At each end of a gripper's guide rail something has to keep the roller cages from running out while the jaw still passes. Datum: the rail's underside, on its centre line. The rail's end has a pocket 2 mm deep and 23 mm wide, from 1.2 mm up to the open top at 9.5, with 3 mm corner radii and a 0.5 mm radius round its floor. It has two M2 threads, 8.5 mm either side and 4 mm up; screw heads are 1.3 mm high and nothing may stand out of the pocket.

The jaw's foot is 10 mm wide, begins 3.7 mm up, and moves through this place on every stroke without touching. The cages run 5.3 mm either side, 6.1 mm up, and reach about 1 mm to each side of that line. They weigh under a gram with their rollers and mostly just tap against it. But a cage that has crept along its raceway is pushed back by it as the jaws open: if the other jaw runs free, the spring's 30 N all goes to this one and gives it up to 37.5 N there, and rollers held between jaw and rail pass on twice that, 75 N. Two per gripper, 6,000 a year.

The pocket leaves 2 mm, of which the screw heads take 1.3, so a flat 0.5 mm plate fits with 0.2 mm to spare. The taps are light. A crept cage's 75 N acts 1.7 mm from the edge of the 3.5 mm screw head, and bends a section of about 5 x 0.5 mm to 612 MPa. Full-hard 301 strip yields at about 965 MPa, so it stays flat at that thickness. Pierced and blanked in one die stroke, it needs only tumbling.

It is a U. The notch is 10.7 mm wide and its floor lies 3.35 mm up, so the jaw's foot passes with 0.35 mm all round. That is more than the plate can shift on its screws: a 2.3 mm hole on an M2 allows 0.15 mm. The two ears, up to 8.8 mm high, stand in front of the raceways and catch the cages' cores.

Outside it is 21.8 mm wide, 0.6 mm clear of the pocket's walls, with lower corners of 2.4 mm that follow the pocket's radius.

The model, in CadQuery:

```python
"""Stopper, lying flat: X runs across the rail, Y up from its underside, Z out of its end.

Sizes named Y and Z are the rail's, across and up: here they lie along X and Y.
"""

import cadquery as cq

END_POCKET_W = 23
END_POCKET_Z = 1.2
END_POCKET_R = 3
JAW_W = 10
FOOT_Z = 3.7
STOPPER_T, STOPPER_TOP, STOPPER_R = 0.5, 8.8, 0.4
STOPPER_INSET, STOPPER_GAP = 0.6, 0.35  # to the pocket's walls, and to the jaw's foot, which runs through it
STOPPER_HOLE = 2.3
STOPPER_SCREW_Y = 8.5
STOPPER_SCREW_Z = 4
STOPPER_SCREWS = [(STOPPER_SCREW_Y, STOPPER_SCREW_Z), (-STOPPER_SCREW_Y, STOPPER_SCREW_Z)]


def stopper_outline():
    """Corners (x, y, radius) of the stopper: a U whose two ears close the rail's raceways."""
    outer, inner = END_POCKET_W / 2 - STOPPER_INSET, JAW_W / 2 + STOPPER_GAP
    right = [(outer, END_POCKET_Z + STOPPER_INSET, END_POCKET_R - STOPPER_INSET), (outer, STOPPER_TOP, STOPPER_R),
             (inner, STOPPER_TOP, STOPPER_R), (inner, FOOT_Z - STOPPER_GAP, STOPPER_R)]
    return right + [(-x, y, radius) for x, y, radius in reversed(right)]


stopper = (
    cq.Workplane("XY")
    .polyline([(x, y) for x, y, _ in stopper_outline()])
    .close()
    .extrude(STOPPER_T)
)
for x, y, radius in stopper_outline():
    corner = cq.selectors.NearestToPointSelector((x, y, STOPPER_T / 2))
    stopper = stopper.edges("|Z").edges(corner).fillet(radius)

result = (
    stopper.faces(">Z")
    .workplane(origin=(0, 0, 0))
    .pushPoints(STOPPER_SCREWS)
    .hole(STOPPER_HOLE)
)
```
